The bowed front of a robot's base needs a wall that carries three M18 sensor barrels and takes bumps at 0.41 m/s. All sizes are from a point on the centre line. The chassis edge is an arc of 365 mm radius about it; the barrels point outward at 0 and 22° to either side, 79 mm above the floor. Side walls end 311 mm ahead of the point, with inner faces 197 mm off the centre line. A hood's lip, of 368 mm outer radius, starts 100 mm above the floor and must be overlapped. In a bump the barrels, clamped to this wall, slide back about 2.2 mm against buffers. Floor obstacles are 10 mm high. Indoor use, five pieces a year.

The wall has to flex with the barrels and spring back, so it is thin: 2 mm ABS, laser cut flat with its holes, then rolled hot over a form to a 370 mm outer radius.

Its inner face lies 3 mm ahead of the chassis edge. That is more than the barrels' 2.2 mm travel, yet close enough for the plate to back the wall when something hits between them. I estimate under 30 MPa in either case, to be tested. That holds only if the hood's lip leaves the wall free. A lip of 368 mm outer radius touches the wall's inner face, and blocks the 2.2 mm travel from 100 mm height up. So I have asked the hood's designer to bring the lip in to 365 mm outer radius along the bow, level with the chassis edge, which leaves 3 mm there too. The wall is drawn for that lip, so neither part should be made before the hood's drawing shows it.

The lower edge stands 28 mm above the floor, clear of the obstacles. The upper edge arches from 110 mm at the ends to 122 mm in the middle, so it covers the hood's lip by at least 10 mm. The three holes are 18.5 mm, a loose fit for M18. At each end its inner edge meets the side wall's inner face, where corner pieces are bonded behind the joint.

The model, in CadQuery:

```python
"""Nose skirt. The floor is z = 0 and the nose points to -y; the point that the brief measures from is at x = 0, y = 132."""

from math import asin, cos, degrees, radians, sin
import cadquery as cq

BASE_W, NOSE_Y, NOSE_R = 398, -238, 370
SKIRT_Z, SKIRT_T = 28, 2
NOSE_TOP = 122
CORNER_TOP = 110
HOOD_Z = 150
SENSOR_Z = 79
SENSOR_TURN = 22
SENSOR_D = 18
INNER_X, NOSE_CENTRE = BASE_W / 2 - SKIRT_T, NOSE_Y + NOSE_R
NOSE_SWEEP = degrees(asin(INNER_X / (NOSE_R - SKIRT_T)))
SENSOR_PLAY = 0.5


def band(radius, t, sweep):
    """The section of a rolled strip, even about -y."""
    s, c = sin(radians(sweep / 2)), cos(radians(sweep / 2))
    inner = radius - t
    return (
        cq.Workplane("XY")
        .moveTo(-radius * s, -radius * c)
        .threePointArc((0, -radius), (radius * s, -radius * c))
        .lineTo(inner * s, -inner * c)
        .threePointArc((0, -inner), (-inner * s, -inner * c))
        .close()
    )


skirt = band(NOSE_R, SKIRT_T, 2 * NOSE_SWEEP).extrude(HOOD_Z - SKIRT_Z).translate((0, NOSE_CENTRE, SKIRT_Z))

outline = (
    cq.Workplane("XZ")
    .moveTo(-BASE_W / 2, CORNER_TOP)
    .threePointArc((0, NOSE_TOP), (BASE_W / 2, CORNER_TOP))
    .lineTo(BASE_W / 2, 0)
    .lineTo(-BASE_W / 2, 0)
    .close()
    .extrude(NOSE_R, both=True)
)
skirt = skirt.intersect(outline)

sensor = (
    cq.Workplane("XZ", origin=(0, NOSE_Y, SENSOR_Z))
    .circle((SENSOR_D + SENSOR_PLAY) / 2)
    .extrude(5, both=True)
)
for a in (-SENSOR_TURN, 0, SENSOR_TURN):
    skirt = skirt.cut(sensor.rotate((0, NOSE_CENTRE, 0), (0, NOSE_CENTRE, 1), a))

result = skirt
```
